- Carries the plastic fogging basin inside a disinfection robot's housing, in constant chlorine or peroxide fog.
- Datum: centre of the plane on which the frame rests; front is −y.
- Four Ø12 columns below, tapped M6, at (±159, −118), (±159, 104).
- Basin: its body, 285 x 245 with corner radius 22.5, hangs through the frame. Its flange, 338 x 274, rests on top.
- A long 4 mm key must pass straight down at (±159, −95), (±159, 82) to screws underneath. These M6 button-head screws, with heads of Ø10.5, go in from above by the same way.
- Housing: 362 wide inside, from y = −147 to 144, with corners cut by about 16.
- Load: 50 N from basin, bath and fittings. The tank above stands on the screw heads over the columns; only its foam seal presses on the basin's flange, with about 20 N.
- Quantity: 300 a year.

The basin leaves little room for a frame: at front and back only 16 mm of sheet remain beside the opening. Flat 2 mm sheet of that width would sag between columns 318 mm apart. So all four edges are bent down 18 mm, which makes the section 20 mm deep.

The sheet is stainless, since paint would soon fail at cut edges in this fog. The grade must be 316L, as the usual 304 pits in chlorine. Even 316L can pit where droplets dry, so look for pits whenever the housing is off. It is laser-cut, bent and passivated.

Outside it measures 344 x 278 mm. The flanges stop 7 mm short of the corners, so they can be bent without meeting, and the corners clear the housing's cut ones. The opening is 286 x 246 mm, half a millimetre larger than the basin on each side.

Column holes are 6.6 mm. The key's holes are 12 mm and lie close to the bends, so they are drilled after bending, which would pull them oval.

The part in build123d (millimetres):

```python
"""Basin frame. It carries the basin; its four edges are bent down to stiffen it."""

from build123d import *

SHEET_T, SHEET_R = 2, 2  # the sheet's thickness and inner bend radius
RISERS = [(s * 159, y) for y in (-95, 82) for s in (-1, 1)]  # where the long key and its screws pass
CLEAR = {3: 3.4, 4: 4.5, 5: 5.5, 6: 6.6}
KEY_HOLE = 12
COLUMNS = [(s * 159, y) for y in (-118, 104) for s in (-1, 1)]
FRAME = (344, 278)
FRAME_LIP = 18
FRAME_NOTCH = 7
BASIN = (280, 240)
BASIN_R = 20
BASIN_T = 2.5


def bent_section(plane, points, thickness, radius):
    """The section of a bent sheet that lies to the left of the line through the points."""
    ways = [(Vector(b) - Vector(a)).normalized() for a, b in zip(points, points[1:])]
    sides = [Vector(-w.Y, w.X) for w in ways]
    far = [Vector(p) + (a + b) * (thickness / (1 + a.dot(b))) for p, a, b in zip(points, sides[:1] + sides, sides + sides[-1:])]
    with BuildSketch(plane) as section:
        Polygon(*points, *[(p.X, p.Y) for p in reversed(far)], align=None)
        for near, other, a, b in zip(points[1:], far[1:], ways, ways[1:]):
            inside, outside = (other, near) if a.cross(b).Z > 0 else (near, other)
            fillet(section.vertices().sort_by_distance(inside)[0], radius)
            fillet(section.vertices().sort_by_distance(outside)[0], radius + thickness)
    return section.sketch


with BuildPart() as frame:
    for plane, (span, length) in ((Plane.XZ, FRAME), (Plane.YZ, FRAME[::-1])):
        edge = span / 2
        extrude(bent_section(plane, [(edge, -FRAME_LIP), (edge, SHEET_T), (-edge, SHEET_T), (-edge, -FRAME_LIP)], SHEET_T, SHEET_R), length / 2 - FRAME_NOTCH, both=True)
    with BuildSketch():
        RectangleRounded(BASIN[0] + 2 * BASIN_T + 1, BASIN[1] + 2 * BASIN_T + 1, BASIN_R + BASIN_T)
    extrude(amount=SHEET_T, mode=Mode.SUBTRACT)
    with Locations(*COLUMNS):
        Hole(CLEAR[6] / 2)
    with Locations(*RISERS):
        Hole(KEY_HOLE / 2)

result = frame.part
```
